This half cover encloses a pedal trainer's drive, mains supply and brake resistor. Datum: the pedal axle on the centre plane; X toward the nose, Z up, in mm. The floor is at Z −340.

- Seven M4 posts end 35 from the centre plane, at (115, 67), (−67, 115), (−121, −56), (219, −129), (121, −186), (−27, −209) and (37, −258).
- A 188 mm disc turns on the axle, its outer face at 38.
- Inside, a belt runs at 122 radius; a 70 mm motor at (243, −224) reaches 121 deep.
- A 38 × 65 cross tube, tilted 30°, leaves sideways at (347, −300). Under it, outside the cover, a 34 mm foot on a 35 mm lug spans X 301 to 336 and reaches up to Z −318. A 45 mm column leaves at the top, near (269, −82), a 62 × 30 brace near (176, −4), and a 50 mm tube toward the child at (37, −296).
- Feet sweep a 215 radius from 75 outward; keep 25 finger clearance.
- An 82 × 39 blanking plate sits at (250, −285).
- Steel pans on the frame close the bottom, with their top at Z −323.5 and their edges up to 131 deep. A steel guard on them, also 131 deep, closes the gap behind the cross tube.
- The other half meets it at the centre plane.
- Tooling must be cheap: 200 a year.

The cover is about 600 mm long, and an injection mould of that size can't be paid for by 200 a year. It is vacuum formed from 5 mm ABS over a single-sided tool, which shapes the inside, then routed. The program draws an even 3 mm wall, but the sheet thins as it stretches: the nose's walls and top have about 2.4 times the area of its foot, so 3 mm sheet would leave only about 1.2 mm there on average, and 5 mm leaves about 2 mm, with less at the corners. Mains parts lie inside, so the sheet is V0, and must be rated so at its thinnest wall.

The depth follows the contents. Round the axle the outside is drawn only 38 mm from the centre plane, and the 5 mm sheet brings it to 40 mm at most, so feet pass with at least 35 mm to spare, and the inside rests on the posts at 35 mm. The 138 mm deep nose, which clears the motor's end by 14 mm, starts about 245 mm from the axle, beyond the feet.

Forming asks for 3° of draft or more and round edges, 7 mm on the main body. The disc's opening has 2 mm of clearance. The cross tube's notch is open at the bottom, so the cover comes off sideways with the tube and its foot in place.

Seventy 3 mm holes in a sunk field let heat out. The lower edge ends 12 mm above the floor.

The part in CadQuery (millimetres):

```python
"""Near cover. The origin lies on the floor under the pedal axle: x runs toward the nose, y up (the brief's Z + 340), and z is the depth from the centre plane."""

import math
import cadquery as cq

NEAR, FAR = 1, -1  # Side-view pieces are drawn in (x, y); their third size is the depth toward the near side.
SIDES = (NEAR, FAR)
LEAN = 30  # column, drive housing and nose tube, from upright


def polar(r, angle, about=(0, 0)):
    return (about[0] + r * math.cos(math.radians(angle)), about[1] + r * math.sin(math.radians(angle)))


def slant(across, along):
    """A place in the side view, measured across and along the leaning column."""
    return polar(along, 90 + LEAN, polar(across, LEAN))


AXLE = (0, 340)
AXLE_V, AXLE_U = AXLE[1] * math.sin(math.radians(LEAN)), AXLE[1] * math.cos(math.radians(LEAN))
COLUMN_W = 45
COLUMN_V = 362
COLUMN_BACK = COLUMN_V - COLUMN_W / 2
NOSE_TUBE = (38, 65, 18)
NOSE_TUBE_Z = 40
NOSE_TUBE_V = COLUMN_BACK - NOSE_TUBE[0] / 2
NOSE_TUBE_U = (NOSE_TUBE_Z - slant(NOSE_TUBE_V, 0)[1]) / math.cos(math.radians(LEAN))
BRACE = (62, 30, 12)
BRACE_U = 203
BASE_Z = 44
STEM_D = 50
HALF, WALL, DRAFT, EDGE_R, CREASE_R, SKIRT_Z, SEAM_GAP = 38, 3, 3, 7, 2.5, 12, 0.3
HOUSING_R = 147
DISC_D = 188
DISC_GAP = 2
NOSE_HALF, NOSE_EDGE_R, NOSE_BLEND = 138, 20, 10
NOSE_FACES = [(270, 20, 4, 0), (352, 444, 12, 70), (34, 424, 12, 26), (120, 49, 16, 50), (168, -52, 36, 0)]  # way it faces, distance from the origin, draft, radius to the next
COLLAR_V, COLLAR_U, COLLAR_HALF, LIP = 401, 91, 30, (322, 53, 29)  # lip round the brace: reach, half length, half width
NOTCH_X, NOTCH_GAP = 298, 3.5
FLARE_H, FLARE_DRAFT, FLARE_X, FLARE_V, FLARE_U = 6, 65, 293, 357, -80  # the nose flares out round its cross tube
VENT_FIELD, VENT_SINK, VENT_DRAFT = (294, 339, -84, -18), 1.2, 60  # across from, to; along from, to
VENTS, VENT_D = [slant(300 + 5.5 * i, -24 - 5.5 * j) for i in range(7) for j in range(10)], 3
SIDE_PLATE_AT = (250, 55)
SIDE_WINDOW = (56, 31)
SIDE_SCREWS = (72, 29)
HOUSING_POSTS = [*(polar(133, a, AXLE) for a in (30, 120, 205)), (219, 211), (121, 154), (-27, 131), (37, 82)]


def rounded(corners, crown=None):
    """A polygon of (x, y, corner radius); an arc through the crown, if given, closes it."""
    points = [cq.Vector(x, y, 0) for x, y, _ in corners]
    edges = [cq.Edge.makeLine(a, b) for a, b in zip(points, points[1:])]
    if crown:
        edges.append(cq.Edge.makeThreePointArc(points[-1], cq.Vector(*crown, 0), points[0]))
    else:
        edges.append(cq.Edge.makeLine(points[-1], points[0]))
    face = cq.Face.makeFromWires(cq.Wire.assembleEdges(edges))
    for point, (_, _, r) in zip(points, corners):
        if r:
            corner = min(face.Vertices(), key=lambda v: (v.Center() - point).Length)
            face = face.fillet2D(r, [corner])
    return face.outerWire()


def grid(size, about=(0, 0)):
    return [(about[0] + i * size[0] / 2, about[1] + j * size[1] / 2) for i in SIDES for j in SIDES]


def swell(outline, height, inset, edge=EDGE_R, draft=DRAFT, start=0):
    """A drafted rise with a rounded edge; inset gives the room inside it."""
    if inset:
        outline = outline.offset2D(-inset / math.cos(math.radians(draft)), "arc")[0]
    return (
        cq.Workplane(obj=outline.translate(cq.Vector(0, 0, start)))
        .toPending()
        .extrude(height - inset - start, taper=draft)
        .faces(">Z")
        .edges()
        .fillet(edge - inset)
    )


def creases(joined, *pieces):
    """Where the last rise meets the rest."""
    old = cq.Compound.makeCompound([e for piece in pieces for e in piece.edges().vals()])

    def is_crease(e):
        middle = e.positionAt(0.5)
        return middle.z > 0.5 and old.distance(cq.Vertex.makeVertex(*middle.toTuple())) > 1e-3

    return joined.edges().filter(is_crease)


def nose(inset):
    body = cq.Workplane("XY", origin=(250, 120, 0)).box(700, 700, NOSE_HALF - inset, centered=(True, True, False))
    for way, reach, draft, _ in NOSE_FACES:
        n = cq.Vector(*polar(math.cos(math.radians(draft)), way), math.sin(math.radians(draft)))
        plane = cq.Plane(cq.Vector(*polar(reach, way), 0) - n * inset, cq.Vector(*polar(1, way + 90), 0), n)
        body = body.cut(cq.Workplane(plane).rect(2000, 2000).extrude(1000))
    for (a, _, _, r), (b, *_) in zip(NOSE_FACES[1:], NOSE_FACES[2:]):
        out = cq.Vector(*polar(1, a), 0) + cq.Vector(*polar(1, b), 0)
        uprights = [e for e in body.edges().vals() if e.BoundingBox().zlen > NOSE_HALF - 30]
        body = body.newObject([max(uprights, key=lambda e: e.Center().dot(out))]).fillet(r - inset)
    return body.faces(">Z").edges().filter(lambda e: e.Center().y > -10).fillet(NOSE_EDGE_R - inset)


NOTCH_V, NOTCH_U = COLUMN_BACK + NOTCH_GAP, NOSE_TUBE_U + NOSE_TUBE[1] / 2 + NOTCH_GAP


def notch():
    """The way out of the nose for its cross tube, open at the bottom."""
    c, s = polar(1, LEAN)
    return rounded([(NOTCH_X, 0, 0), (NOTCH_V / c, 0, 0), (*slant(NOTCH_V, NOTCH_U), NOSE_TUBE[2] + NOTCH_GAP), (NOTCH_X, (NOTCH_U + NOTCH_X * s) / c, 7)])


def flare(inset):
    """The low, soft rise round the notch; it runs out toward the skirt."""
    c, s = polar(1, LEAN)
    sunk = 2 * VENT_SINK
    foot = rounded([(FLARE_X, 0, 18), (NOTCH_V / c, 0, 18), (*slant(FLARE_V, FLARE_U), 36), (FLARE_X, (FLARE_U + FLARE_X * s) / c, 22)])
    foot = foot.offset2D(sunk * math.tan(math.radians(FLARE_DRAFT)) - inset * math.tan(math.radians(45 - FLARE_DRAFT / 2)), "arc")[0]
    return swell(foot, NOSE_HALF + FLARE_H - inset, 0, edge=12 - inset, draft=FLARE_DRAFT, start=NOSE_HALF - sunk - inset)


def housing_body(inset):
    back, front = AXLE_V - HOUSING_R, AXLE_V + HOUSING_R
    outline = rounded(
        [(*slant(back, AXLE_U), 0), (*slant(back, 128), 30), (17, 92, 25), (75, -60, 0), (*slant(front, -150), 0), (*slant(front, AXLE_U), 0)],
        crown=slant(AXLE_V, AXLE_U + HOUSING_R),
    )
    body, rise = swell(outline, HALF, inset), nose(inset)
    body = (
        creases(body.union(rise), body, rise)
        .filter(lambda e: e.positionAt(0.5).z > 1 and e.BoundingBox().ymax > 40)
        .fillet(NOSE_BLEND + inset)
    )

    collar = rounded([(*slant(270, 0), 0), (*slant(COLLAR_V, 0), 0), (*slant(COLLAR_V, COLLAR_U), 12), (*slant(270, COLLAR_U), 0)])
    rise = swell(collar, COLLAR_HALF, inset, edge=10)
    body = creases(body.union(rise), body, rise).fillet(CREASE_R + inset)

    low, high = BRACE_U - LIP[1], BRACE_U + LIP[1]
    lip = rounded([(*slant(270, low), 0), (*slant(LIP[0], low), 9), (*slant(LIP[0], high), 9), (*slant(270, high), 0)])
    rise = swell(lip, LIP[2], inset)
    body = creases(body.union(rise), body, rise).fillet(CREASE_R + inset)

    (v0, v1, u0, u1), wider = VENT_FIELD, inset * math.tan(math.radians(45 - VENT_DRAFT / 2))
    field = cq.Sketch().rect(v1 - v0 + 2 * wider, u1 - u0 + 2 * wider, LEAN).vertices().fillet(5 + wider)
    sink = (  # sunk field of the vents
        cq.Workplane("XY", origin=(*slant((v0 + v1) / 2, (u0 + u1) / 2), NOSE_HALF - inset))
        .placeSketch(field)
        .extrude(-VENT_SINK, taper=VENT_DRAFT)
    )
    return body.cut(sink).union(flare(inset))


def seam_notch(middle, way, width, depth, radius, reach):
    """An opening in a wall at the seam; way: where it looks."""
    if radius < width / 2:
        opening = cq.Sketch().rect(width, 2 * depth).vertices().fillet(radius)
    else:
        opening = cq.Sketch().circle(radius)
    plane = cq.Plane(cq.Vector(*middle, 0), cq.Vector(*polar(1, way + 90), 0), cq.Vector(*polar(1, way), 0))
    return cq.Workplane(plane).placeSketch(opening).extrude(reach, both=True)


HOUSING_NOTCHES = [(slant(COLUMN_V, COLLAR_U - 2), 90 + LEAN, COLUMN_W + 4, COLUMN_W / 2 + 1.5, 10.5, 6), (slant(LIP[0] - 2, BRACE_U), LEAN, BRACE[0] + 6, BRACE[1] / 2 + 2, 12, 6),
                   ((37, BASE_Z), 180, STEM_D + 4, STEM_D / 2 + 2, STEM_D / 2 + 2, 17)]
SIDE_SCREWS_AT = grid(SIDE_SCREWS, SIDE_PLATE_AT)

cover = housing_body(0).cut(housing_body(WALL))
cover = cover.intersect(
    cq.Workplane("XY", origin=(0, SKIRT_Z, SEAM_GAP / 2)).box(2000, 1000, 500, centered=(True, False, False))
)

floor = HALF - WALL - 2
holes = (
    cq.Workplane("XY", origin=(0, 0, floor))
    .pushPoints([AXLE]).circle(DISC_D / 2 + DISC_GAP)
    .pushPoints(HOUSING_POSTS).circle(2.5)
    .pushPoints(VENTS).circle(VENT_D / 2)
    .pushPoints(SIDE_SCREWS_AT).circle(3.4 / 2)
    .extrude(NOSE_HALF)
)
window = (
    cq.Workplane("XY", origin=(*SIDE_PLATE_AT, floor))
    .rect(*SIDE_WINDOW)
    .extrude(NOSE_HALF)
    .edges("|Z")
    .fillet(3.5)
)
tube_way = cq.Workplane(obj=notch().translate(cq.Vector(0, 0, floor))).toPending().extrude(NOSE_HALF)
cover = cover.cut(holes).cut(window).cut(tube_way)

for opening in HOUSING_NOTCHES:
    cover = cover.cut(seam_notch(*opening))

result = cover
```
